The roll gear of a robot's forearm is split so that its mesh has no free play. One half is fixed; this is the loose half, which springs turn against it.

- Datum: the joint between the halves, at z −12; the loose half lies behind it.
- Fixed half: 79 teeth, module 1.5, 20 degrees, with a hub of 89.96 that reaches back to z −18.1. A collar of 100 diameter closes the space there.
- Pinion: 39 teeth, covering both halves.
- Four coil springs at radius 50.5, every 90 degrees from 0, lie half in each wheel: 5 across, 20 long free, 16 fitted, 65 N each. The fixed half's pockets are 7.2 wide, 21 long, 2.6 deep and shifted 2.5 along the rim.
- The springs go in free, with the halves one tooth apart; the loose half must then be wound back by hand.
- A slotted spring pin 4 x 10 in a 4 hole of the fixed half, radius 50.5 at 45 degrees, keeps the halves near each other out of mesh. Free, it measures 4.4 to 4.6.
- Peak torque of 32 N m falls on the fixed half. Grease. 300 a year.

The teeth must match the fixed half's, so this wheel too has 79 of module 1.5, 121.5 over the tips. It is turned from 42CrMo4 bought tempered, ground in its 90 bore and hobbed on that bore. No quench follows that could distort a thin ring; nitriding hardens the flanks.

It carries only the springs' torque, 4 × 65 × 0.0505 = 13 N m, or 220 N at the teeth. A width of 6 is enough, and leaves 0.1 before the collar.

The four pockets mirror those of the fixed half, shifted 2.5 the other way. The overlap is then 16, the fitted length. One tooth is 4 mm at this radius, so one tooth ahead the overlap is 20 and takes the free springs. The pockets are 2.6 deep and leave a floor of 3.4.

Two 4.5 holes, opposite each other, take a pin wrench for winding back. A third, of 5, passes the spring pin. Outside the fixed half the pin opens toward its free 4.4 to 4.6, so a 4.5 hole would leave 0.05 all round at best. Wheel and pinion have 0.06 of backlash each, and to take up the 0.12 the loose half must move 0.1 at this radius: the pin would stop it first, and free play would stay in the mesh. The 5 hole leaves 0.2 to 0.3 all round, and the pin never carries the mesh.

CAD program (build123d, mm):

```python
"""Scissor gear."""

import math
from typing import NamedTuple
from build123d import *

LEAD = 0.5  # lead-in chamfer of seats and spigots
PITCH = {3: 0.5, 4: 0.7, 5: 0.8, 6: 1, 8: 1.25, 10: 1.5, 12: 1.75, 16: 2}
MODULE = 1.5
ROLL_GEAR_TEETH = 79
FINE_MODULE = 0.8
CUT = Mode.SUBTRACT


def spot(axis, at, level):
    return Vector({"X": (level, *at), "Y": (at[0], level, at[1]), "Z": (*at, level)}[axis])


def across(axis, level):
    return {"X": Plane.YZ.offset(level), "Y": Plane.XZ.offset(-level), "Z": Plane.XY.offset(level)}[axis]


def polar(radius, angle, at=(0, 0)):
    return at[0] + radius * math.cos(math.radians(angle)), at[1] + radius * math.sin(math.radians(angle))


def ring(count, d, start=0, at=(0, 0)):
    return [polar(d / 2, start + 360 * k / count, at) for k in range(count)]


def both(half, middle=0):
    return middle - half, middle + half


def chained(arcs):
    """The face inside a row of arcs (three points) and corners (one), joined by lines."""
    edges = []
    for here, after in zip(arcs, arcs[1:] + arcs[:1]):
        if len(here) == 3:
            edges.append(Edge.make_three_point_arc(*here))
        if (after[0] - here[-1]).length > 1e-6:
            edges.append(Edge.make_line(here[-1], after[0]))
    return Face(Wire(edges))


def outline(*corners):
    """A polygon through corners (u, v) or (u, v, radius)."""
    points, arcs = [Vector(*c[:2]) for c in corners], []
    for k, (corner, p) in enumerate(zip(corners, points)):
        if len(corner) == 2 or not corner[2]:
            arcs.append([p])
            continue
        a, b = (points[k - 1] - p).normalized(), (points[(k + 1) % len(points)] - p).normalized()
        half, r = math.acos(a.dot(b)) / 2, corner[2]
        arcs.append([p + a * r / math.tan(half), p + (a + b).normalized() * (r / math.sin(half) - r), p + b * r / math.tan(half)])
    return chained(arcs)


def rect(u0, u1, v0, v1, r=0, grow=0):
    u0, u1, v0, v1, r = u0 - grow, u1 + grow, v0 - grow, v1 + grow, r and r + grow
    return outline((u0, v0, r), (u1, v0, r), (u1, v1, r), (u0, v1, r))


def pad(width, height, r=0, at=(0, 0), grow=0):
    return rect(*both(width / 2, at[0]), *both(height / 2, at[1]), r, grow)


def prism(axis, sketch, start, end, mode=Mode.ADD):
    extrude(across(axis, start) * sketch, amount=abs(end - start), dir=spot(axis, (0, 0), end - start).normalized(), mode=mode)


def stepped(start, *steps):
    """(diameter, z) points of a row of cylinders, each (diameter, where it ends)."""
    ends = [start, *(z for _, z in steps)]
    return [p for (d, z), before in zip(steps, ends) for p in ((d, before), (d, z))]


def profile(outside, inside=None, edge=LEAD):
    """The half section (radius, z) of a turned piece, its square outer edges chamfered."""
    inside = inside or [(0, outside[0][1]), (0, outside[-1][1])]
    points, out = [Vector(d / 2, z) for d, z in outside + inside[::-1]], []
    for before, p, after in zip(points[-1:] + points, points, points[1:] + points[:1]):
        a, b = p - before, after - p
        size = min(edge, 0.4 * a.length, 0.4 * b.length)
        sharp = p.X > 0 and a.normalized().cross(b.normalized()).Z > 0.999
        if sharp and 0 < size < 0.03:  # a step between two fits runs out as a taper
            out.append(p + b.normalized() * edge if a.length < b.length else p - a.normalized() * edge)
        else:
            out += [p - a.normalized() * size, p + b.normalized() * size] if sharp and size else [p]
    return [(p.X, p.Y) for p in out]


def sleeve(bore, d, start, end, edge=LEAD):
    return profile(stepped(start, (d, end)), stepped(start, (bore, end)), edge)


def turned(half_section, mode=Mode.ADD):
    revolve(Plane.XZ * outline(*half_section), Axis.Z, mode=mode)


class Cut(NamedTuple):
    """A machined feature. The tool enters at start and stops at end, along the axis."""
    kind: str
    axis: str
    at: object
    d: float
    start: float
    end: float
    through: bool = False
    lead: tuple = (LEAD, 45)  # of a seat: its width, and its angle to the axis

    @property
    def way(self):
        return math.copysign(1, self.end - self.start)


def milled(axis, sketch, start, end, cutter=20):
    return Cut("pocket", axis, sketch, cutter, start, end)


def drilled(axis, at, d, start, end, through=True):
    return Cut("drill", axis, at, d, start, end, through)


def tap_drill(d):
    return round(d - PITCH[d] + 0.01, 1)


def hole_section(cut):
    """(radius, depth) points of a round feature, from its mouth to the axis."""
    r, depth, point = cut.d / 2, abs(cut.end - cut.start), math.tan(math.radians(20))
    if cut.kind == "seat":
        width, angle = cut.lead
        return [(r + width, 0), (r, width / math.tan(math.radians(angle))), (r, depth), (0, depth)]
    if cut.through or cut.kind == "recess":
        return [(r, 0), (r, depth), (0, depth)]
    if cut.kind == "tap":
        core, floor = tap_drill(cut.d) / 2, depth + 3 * PITCH[cut.d]
        return [(r, 0), (r, depth), (core, depth), (core, floor), (0, floor + core * point)]
    return [(r, 0), (r, depth), (0, depth + r * point)]


def swept_by(cut):
    """The solids that a round feature removes."""
    tool = Solid.revolve(Plane.XZ * outline((0, 0), *hole_section(cut)), 360, Axis.Z)
    return [Plane(spot(cut.axis, at, cut.start), z_dir=spot(cut.axis, (0, 0), cut.way)) * tool for at in cut.at]


def machine(cuts):
    """Cuts the features into the part that is being built: faces, then seats, then holes."""
    for cut in cuts:
        if cut.kind in ("face", "pocket"):
            prism(cut.axis, cut.at, cut.start, cut.end, CUT)
        elif cut.kind == "contour":
            prism(cut.axis, Face(Wire.make_circle(400), [cut.at.outer_wire()]), cut.start, cut.end, CUT)
    for kinds in (("recess", "seat", "back"), ("drill", "ream", "tap")):
        if tools := [tool for cut in cuts if cut.kind in kinds for tool in swept_by(cut)]:
            add(tools, mode=CUT)


def flank(module, teeth, backlash):
    """(radius, half angle of the tooth) from root to tip of a 20 degree involute."""
    pitch, pressure = module * teeth / 2, math.radians(20)
    base, root = pitch * math.cos(pressure), pitch - 1.25 * module

    def half(r):
        roll = math.acos(min(base / r, 1))
        return (math.pi * module / 2 - backlash) / (2 * pitch) + math.tan(pressure) - pressure - math.tan(roll) + roll

    return [(r, math.degrees(half(r))) for r in (root, max(base, root), pitch, pitch + module)]


BACKLASH = {MODULE: 0.06, FINE_MODULE: 0.03}


def cut_teeth(module, teeth, start, end):
    """Spur teeth, one of them centred on +x."""
    side, arcs = flank(module, teeth, BACKLASH[module]), []
    for k in range(teeth):
        rising, falling = ([Vector(*polar(r, 360 * k / teeth + s * a)) for r, a in side] for s in (-1, 1))
        arcs += [rising[:1], rising[1:], falling[:0:-1], falling[:1]]
    prism("Z", Face(Wire.make_circle(module * (teeth / 2 + 2)), [chained(arcs).outer_wire()]), start, end, CUT)


def tip_d(module, teeth):
    return module * (teeth + 2)


ROLL_GEAR_SPLIT = -12
SCISSOR_W, SCISSOR_BORE, SCISSOR_R = 6, 90, 50.5
SCISSOR_PIN, SCISSOR_ANGLES = polar(SCISSOR_R, 45), range(0, 360, 90)
SCISSOR_SPRING_D = 5
SCISSOR_FREE = 20
SCISSOR_FITTED = 16
SCISSOR_POCKET = SCISSOR_FREE + 1
WRENCH_HOLES = ring(2, 2 * SCISSOR_R, 135)


def spring_pockets(way):
    """Half of each spring lies in either wheel, and bears on one end of its pocket."""
    pocket = pad(SCISSOR_SPRING_D + 2.2, SCISSOR_POCKET, 1.05, (SCISSOR_R, way * (SCISSOR_POCKET - SCISSOR_FITTED) / 2))
    return [milled("Z", Rot(Z=a) * pocket, ROLL_GEAR_SPLIT, ROLL_GEAR_SPLIT + way * (SCISSOR_SPRING_D / 2 + 0.1), 2) for a in SCISSOR_ANGLES]


SCISSOR_GEAR = sleeve(SCISSOR_BORE, tip_d(MODULE, ROLL_GEAR_TEETH), ROLL_GEAR_SPLIT - SCISSOR_W, ROLL_GEAR_SPLIT)
SCISSOR_GEAR_CUTS = [*spring_pockets(-1),
                     drilled("Z", [SCISSOR_PIN], 5, ROLL_GEAR_SPLIT, ROLL_GEAR_SPLIT - SCISSOR_W),  # clears the spring pin, which opens to as much as 4.6
                     drilled("Z", WRENCH_HOLES, 4.5, ROLL_GEAR_SPLIT, ROLL_GEAR_SPLIT - SCISSOR_W)]

with BuildPart() as p:
    turned(SCISSOR_GEAR)
    machine(SCISSOR_GEAR_CUTS)
    cut_teeth(MODULE, ROLL_GEAR_TEETH, ROLL_GEAR_SPLIT - SCISSOR_W, ROLL_GEAR_SPLIT)

result = p.part
```
